Inside a toy gearbox, this piece seats a small upright motor and steadies two gear pins; 50,000 a year. The datum is the motor's axis and front face, shaft down, y to the rear. The motor is 20 mm across x and 15 mm between flats, with a nose of 6.15 × 1.6 mm and 2 mN·m of stall torque. Four posts stand at x ±11.7, y -20.4 and +0.4, with shoulders at z -1.5 and 2 mm pegs above. Steel pins of 2 mm, chamfered by 0.2 mm, end at (5.07, -9.19, -2.0) and (-5.07, -11.89, 0); their gears end at z -4.7 and -1.9, and each pin carries up to 5 N sideways. A 6.2 mm pinion passes through at (0, -21.1). A 23.7 mm gear turns at this height round (0, -35). Case walls are at x ±14.3 and y +10.3, with 6.8 mm bosses at (±12.2, 8.2).

One piece should set the motor and both pins, because their spacing decides how the gears mesh. I mould it in ABS as a flat plate 1.5 mm thick, the height between the posts' shoulders and the motor's face.

A 6.3 mm hole centres the motor's nose. Two ribs, 2.8 mm high, stand 0.1 mm off the motor's flats and take its torque. Bosses reach down to 0.3 mm above each gear, which sets the end play. They hold 2.4 mm of the first pin and 1.6 mm of the second. The shorter seat loses 0.3 mm to its lead-in and 0.2 mm to the pin's chamfer, so at 5 N it bears 5 / (2 × 1.1) = 2.3 MPa. A small boss on top closes the second bore.

The front edge has a 9 mm wide slot for the pinion and stays about 1 mm clear of the large gear. The rear corners are cut back round the case's bosses. Crush ribs in the four post holes, 0.2 mm tight, hold the plate without screws.

The part in FreeCAD (millimetres):

```python
"""Motor plate. Carries the motor and the upper ends of two gear pins. The motor's axis and front face, the brief's datum, lie at (0, 33, 13)."""

import FreeCAD as App
import Part
from FreeCAD import Vector
from math import acos, copysign, cos, radians, sin, tan

DRAFT = 1
FINE_DRAFT = 0.6
SLIP, CRUSH, RIB_R = 0.1, 0.2, 0.3  # a push fit clears its mate by SLIP, but for short crush ribs that are tight by CRUSH
CASE_W = 32
CASE_FRONT = -16
CASE_REAR = 45
CASE_WALL = 1.5
SCREW_INSET = 3.8
SCREWS = [(x * (CASE_W / 2 - SCREW_INSET), y) for x in (-1, 1) for y in (CASE_FRONT + SCREW_INSET, CASE_REAR - SCREW_INSET)]
SCREW_BOSS_D = 6.6
MOTOR_Y = 33
MOTOR_Z = 13
MOTOR_FLATS = 15
MOTOR_NOSE_D = 6.15
MOTOR_PLATE_T, MOTOR_PLATE_FRONT, CRADLE_H = 1.5, 10, 2.8
PLATE_POSTS = [(x, y) for x in (-11.7, 11.7) for y in (12.6, 33.4)]
PLATE_PEG_D = 2
MODULE = 0.5
PINION, WHEEL, OUTPUT = 10, 32, 46
FACE = 2.2
PINION_L = 3.1
GEAR_PLAY = 0.3
MESH_IN = 0.08
GEAR_Z = (3, 5.8, 8.6)
PIN_D, PIN_L, PIN_Z, PIN_BOSS_D = 2, (10, 10, 16), (1, 3, 4.5), 3.9
OUTPUT_Y = -2
STEP = MODULE * (PINION + WHEEL) / 2
FINAL_Y = OUTPUT_Y + MODULE * (PINION + OUTPUT) / 2 - MESH_IN
ZIGZAG = acos((0.75 * STEP**2 + (MOTOR_Y - FINAL_Y) ** 2 / 4) / (STEP * (MOTOR_Y - FINAL_Y)))
GEARS_AT = [(STEP * sin(ZIGZAG), MOTOR_Y - STEP * cos(ZIGZAG)), (-STEP * sin(ZIGZAG), FINAL_Y + STEP * cos(ZIGZAG)), (0, FINAL_Y)]


def lean(height, angle=DRAFT):
    """How far a drafted wall moves over that height."""
    return height * tan(radians(angle))


def rectangle(width, length, at, z):
    x, y = at
    corners = [Vector(x + i * width / 2, y + j * length / 2, z) for i, j in ((-1, -1), (1, -1), (1, 1), (-1, 1))]
    return Part.makePolygon(corners + corners[:1])


def taper(width, length, at, start, end, angle=DRAFT, edge=0.3):
    """A rectangular block that narrows from start up to end, where its edge is rounded."""
    inset = 2 * lean(end - start, angle)
    block = Part.makeLoft([rectangle(width, length, at, start), rectangle(width - inset, length - inset, at, end)], True, True)
    return block.makeFillet(edge, [e for e in block.Edges if abs(e.CenterOfMass.z - end) < 0.01])


def peg(diameter, start, end, at=(0, 0), angle=FINE_DRAFT):
    """A round boss, pin or cored hole that narrows from start to end."""
    height = abs(end - start)
    return Part.makeCone(diameter / 2, diameter / 2 - lean(height, angle), height, Vector(*at, start), Vector(0, 0, end - start))


def crush_ribs(radius, start, end, tip=0.2):
    """Four ribs on a circle of that radius; they lead in at end."""
    way = Vector(0, 0, copysign(1, end - start))
    length = abs(end - start) - tip
    ribs = []
    for x, y in ((radius, 0), (0, radius), (-radius, 0), (0, -radius)):
        base = Vector(x, y, start)
        rib = Part.makeCylinder(RIB_R, length, base, way)
        ribs.append(rib.fuse(Part.makeCone(RIB_R, RIB_R - tip, tip, base + way * length, way)))
    return ribs


def ribbed_bore(diameter, start, end, grip, at):
    """A hole for a pin of that diameter, with a lead-in at start and crush ribs over the length grip at its end."""
    mouth = diameter + SLIP + 2 * lean(abs(end - start), FINE_DRAFT)
    hole = peg(mouth, start, end)
    for rib in crush_ribs((diameter - CRUSH) / 2 + RIB_R, end, end - copysign(grip, end - start)):
        hole = hole.cut(rib)
    hole = hole.fuse(peg(mouth + 0.6, start, start + copysign(0.5, end - start), angle=45))
    return hole.translated(Vector(*at, 0))


def bore(diameter, start, end, at, lead=0.3):
    """A hole with a lead-in at its mouth, which is at start."""
    r, way = diameter / 2, Vector(0, 0, copysign(1, end - start))
    base = Vector(*at, start)
    hole = Part.makeCylinder(r, abs(end - start) - lead, base + way * lead, way)
    return hole.fuse(Part.makeCone(r + lead, r, lead, base, way))


under, half, rear = MOTOR_Z - MOTOR_PLATE_T, CASE_W / 2 - CASE_WALL - 0.5, CASE_REAR - CASE_WALL - 0.5
clear_x, clear_y = SCREWS[3][0] - SCREW_BOSS_D / 2 - 0.5, SCREWS[3][1] - SCREW_BOSS_D / 2 - 0.5

right = [(half, MOTOR_PLATE_FRONT), (half, clear_y), (clear_x + 2, clear_y), (clear_x, clear_y + 2), (clear_x, rear)]
points = [Vector(x, y, under) for x, y in right + [(-x, y) for x, y in reversed(right)]]
plate = Part.Face(Part.makePolygon(points + points[:1])).extrude(Vector(0, 0, MOTOR_PLATE_T))
corners = [Vector(s * x, y, under + MOTOR_PLATE_T / 2) for x, y in (right[0], right[1], right[4]) for s in (-1, 1)]
plate = plate.makeFillet(1, [e for e in plate.Edges if any(e.CenterOfMass.distanceToPoint(c) < 0.01 for c in corners)])

# room for the last pinion
room = Part.makeBox(9, 16, MOTOR_PLATE_T, Vector(-4.5, FINAL_Y - 3.5 - 8, under))
room = room.makeFillet(4.4, [e for e in room.Edges if e.BoundBox.ZLength > 1])
plate = plate.cut(room)

bosses = []
for side in (-1, 1):  # ribs on the motor's flats take its torque
    bosses.append(taper(12, 1.2, (0, MOTOR_Y + side * (MOTOR_FLATS + 1.4) / 2), MOTOR_Z, MOTOR_Z + CRADLE_H, DRAFT, 0.3))
for at, gear_z in zip(GEARS_AT[:2], GEAR_Z):
    mouth = gear_z + FACE + PINION_L + GEAR_PLAY
    bosses.append(peg(PIN_BOSS_D + 0.5, under, mouth, at))
bosses.append(peg(PIN_BOSS_D + 0.7, MOTOR_Z, MOTOR_Z + 1.5, GEARS_AT[1]))
plate = plate.multiFuse(bosses).removeSplitter()

for at, gear_z, pin_z, pin_l in zip(GEARS_AT[:2], GEAR_Z, PIN_Z, PIN_L):
    plate = plate.cut(bore(PIN_D + 0.04, gear_z + FACE + PINION_L + GEAR_PLAY, pin_z + pin_l + 0.3, at))
plate = plate.cut(bore(MOTOR_NOSE_D + 0.15, MOTOR_Z, under, (0, MOTOR_Y)))
for at in PLATE_POSTS:
    plate = plate.cut(ribbed_bore(PLATE_PEG_D, under, MOTOR_Z, MOTOR_PLATE_T - 0.3, at))

result = plate.removeSplitter()
Part.show(result)
```
